When someone pushes hard on its screen, a tall robot leans back over its rear castors. A skid must catch it. Heights are from the floor, y is rearward from the robot's centre.

1. Touch the floor at least 220 mm back, but stay inside the robot's radius of 238 mm.
2. Carry the whole robot, 600 N, on the tip.
3. Never touch a 1:12 ramp; in reverse the rear castors stand at y = 135.
4. Mount under a steel plate whose underside is at 25 mm, with M5 threads on the centre line at y = 130 and 144.
5. Clear a screw head, 7.6 mm across, under the plate at y = 172.
6. Between the castor openings the plate is only 36 mm wide.
7. From y = 204 outward a plastic panel hangs down to 22 mm.

Wet floors; 300 a year.

A strip with one bend can do this: flat under the plate, then down at 14° from y = 188. It passes 0.9 mm below the plastic panel's inner edge, and ends at y = 229.4, 9.6 mm off the floor. A 1:12 ramp rises (229.4 − 135)/12 = 7.9 mm by then, so the tip clears it by 1.7 mm. A fold is held to about ±1°, which moves the tip 0.7 mm: at worst 1 mm is left over the ramp, and 0.6 mm under the panel. At 16° the tip would clear the ramp by only 0.2 mm, and many of these strips would touch it. The fold's angle must be checked.

The strip is 30 mm wide, to fit the 36 mm neck. With 600 N on the tip, the bend is 42 mm away: 25,200 N mm over 30 × 5²/6 = 125 mm³ gives about 200 MPa. S235 would have little left for a hard landing, so it is 5 mm S355, laser-cut, folded once and zinc plated.

Two 5.5 mm holes take the M5 screws. A 9 mm hole lets the other screw's head sit inside the strip, which then lies flat on the plate.

The part in CadQuery (millimetres):

```python
"""Heel."""

import math
import cadquery as cq

CLEAR = {3: 3.4, 4: 4.5, 5: 5.5, 6: 6.6}  # clearance holes


def tan(degrees):
    return math.tan(math.radians(degrees))


BASE_Z = 25
BRIDGE_PROP = (0, 172)
HEEL_W, HEEL_T, HEEL_Y, HEEL_DROP = 30, 5, (122, 188, 230), 14  # a degree either way still clears ramp and panel
HEEL_SCREWS, HEEL_HOLE = [(0, 130), (0, 144)], 9  # the hole takes the screw head under the plate

HEEL_Z = BASE_Z - HEEL_T / 2
END_Z = HEEL_Z - (HEEL_Y[2] - HEEL_Y[1]) * tan(HEEL_DROP)

# half the thickness, square to the sloping end and along the mitre of the bend
END_DY = HEEL_T / 2 * math.sin(math.radians(HEEL_DROP))
END_DZ = HEEL_T / 2 * math.cos(math.radians(HEEL_DROP))
BEND_DY = HEEL_T / 2 * tan(HEEL_DROP / 2)

TOP_BEND = (HEEL_Y[1] + BEND_DY, BASE_Z)
BOTTOM_BEND = (HEEL_Y[1] - BEND_DY, BASE_Z - HEEL_T)

result = (
    cq.Workplane("YZ")
    .polyline([
        (HEEL_Y[0], BASE_Z),
        TOP_BEND,
        (HEEL_Y[2] + END_DY, END_Z + END_DZ),
        (HEEL_Y[2] - END_DY, END_Z - END_DZ),
        BOTTOM_BEND,
        (HEEL_Y[0], BASE_Z - HEEL_T),
    ])
    .close()
    .extrude(HEEL_W / 2, both=True)
    # inside, the bend has a radius of one thickness
    .edges(cq.selectors.NearestToPointSelector((0, *TOP_BEND)))
    .fillet(2 * HEEL_T)
    .edges(cq.selectors.NearestToPointSelector((0, *BOTTOM_BEND)))
    .fillet(HEEL_T)
    # upright holes
    .copyWorkplane(cq.Workplane("XY", origin=(0, 0, BASE_Z)))
    .pushPoints(HEEL_SCREWS)
    .hole(CLEAR[5])
    .pushPoints([BRIDGE_PROP])
    .hole(HEEL_HOLE)
)
```
